Nitrogen freezes on the 15 K array of a cryopump, and this part is the array's lowest cone and its link to the cold head. From the cold station's face, which is 56 mm across, looks toward the inlet and has four M4 threads on a 47 mm circle, a 0.2 mm foil comes first; three more cones of 0.6 mm copper stack away from the inlet at 17 mm pitch, each nested in the hub of the one before, and must stay short of a warmer plate 128.6 mm from that face. A louver 214 mm wide screens the array from room heat, charcoal must sit on surfaces turned away from the inlet, and the part sees high vacuum and warming to 70 °C; one goes into each of 300 pumps a year.

The array's heat leaves through this part, so it is OFHC copper, spun from 0.6 mm sheet and nickel plated. Its flat floor presses on the foil, with four 4.5 mm holes for the station's screws and an 8 mm hole at the centre.

The hub rises 26 mm round the station, 36 mm in radius inside at its foot. It widens by 2.2 degrees, which is what lets the cones nest: over 17 mm the radius grows 0.65 mm, the sheet takes 0.6 mm, and 0.05 mm is left for solder. Between their rounded corners the hubs lie together over about 4 mm.

From the hub the skirt slopes 30 degrees away from the inlet. One face meets the gas bare, and the other is sheltered for charcoal. The rim is 214.6 mm across, within 0.3 mm a side of the louver, so the louver all but hides it along the axis. With three more cones the stack ends 117 mm from the station's face, 11 mm short of the warmer plate. Corners are rounded 3 mm for spinning.

CAD program (CadQuery, mm):

```python
"""Array cup. z = 0 is the floor's face on the foil, 0.2 short of the station's face; z runs away from the inlet."""

from math import cos, radians, sin, tan
import cadquery as cq


def polar(radius, angle):
    return radius * cos(radians(angle)), radius * sin(radians(angle))


def circle(radius, angles):
    return [polar(radius, a) for a in angles]


DIAGONAL = range(45, 360, 90)
ARRAY_HOLES = circle(23.5, DIAGONAL)
CONE_T, HUB_TAPER, SLOPE, SPIN_ROUND = 0.6, 2.2, 30, 3
HUB_R = 36
HUB_H = 26
ARRAY_R = 107
KNEE = HUB_R + HUB_H * tan(radians(HUB_TAPER))
CUP = [(4, 0), (HUB_R, 0), (KNEE, HUB_H), (ARRAY_R, HUB_H + (ARRAY_R - KNEE) * tan(radians(SLOPE)))]


def bend(corner, before, after, radius, t):
    """Start, middle and end of a bend's arc, t outside the mandrel; radius < 0 bends to the right."""
    middle = (before + after) / 2
    dx, dy = polar(radius / cos(radians(after - before) / 2), middle + 90)
    x, y = corner[0] + dx, corner[1] + dy
    arc = circle(radius + t, [a - 90 for a in (before, middle, after)])
    return [(x + px, y + py) for px, py in arc]


t = CONE_T
radius = SPIN_ROUND
wall = 90 - HUB_TAPER
start, hub, knee, rim = CUP

hub_in = bend(hub, 0, wall, radius, 0)
hub_out = bend(hub, 0, wall, radius, t)
knee_in = bend(knee, wall, SLOPE, -radius, 0)
knee_out = bend(knee, wall, SLOPE, -radius, t)
rim_out = (rim[0] + t * sin(radians(SLOPE)), rim[1] - t * cos(radians(SLOPE)))

piece = (
    cq.Workplane("XZ")
    .moveTo(*start)
    .lineTo(*hub_in[0])
    .threePointArc(hub_in[1], hub_in[2])
    .lineTo(*knee_in[0])
    .threePointArc(knee_in[1], knee_in[2])
    .lineTo(*rim)
    .lineTo(*rim_out)
    .lineTo(*knee_out[2])
    .threePointArc(knee_out[1], knee_out[0])
    .lineTo(*hub_out[2])
    .threePointArc(hub_out[1], hub_out[0])
    .lineTo(start[0], -t)
    .close()
    .revolve(360, (0, 0, 0), (0, 1, 0))
)

holes = cq.Workplane("XY").pushPoints(ARRAY_HOLES).circle(4.5 / 2).extrude(-t)

result = piece.cut(holes)
```
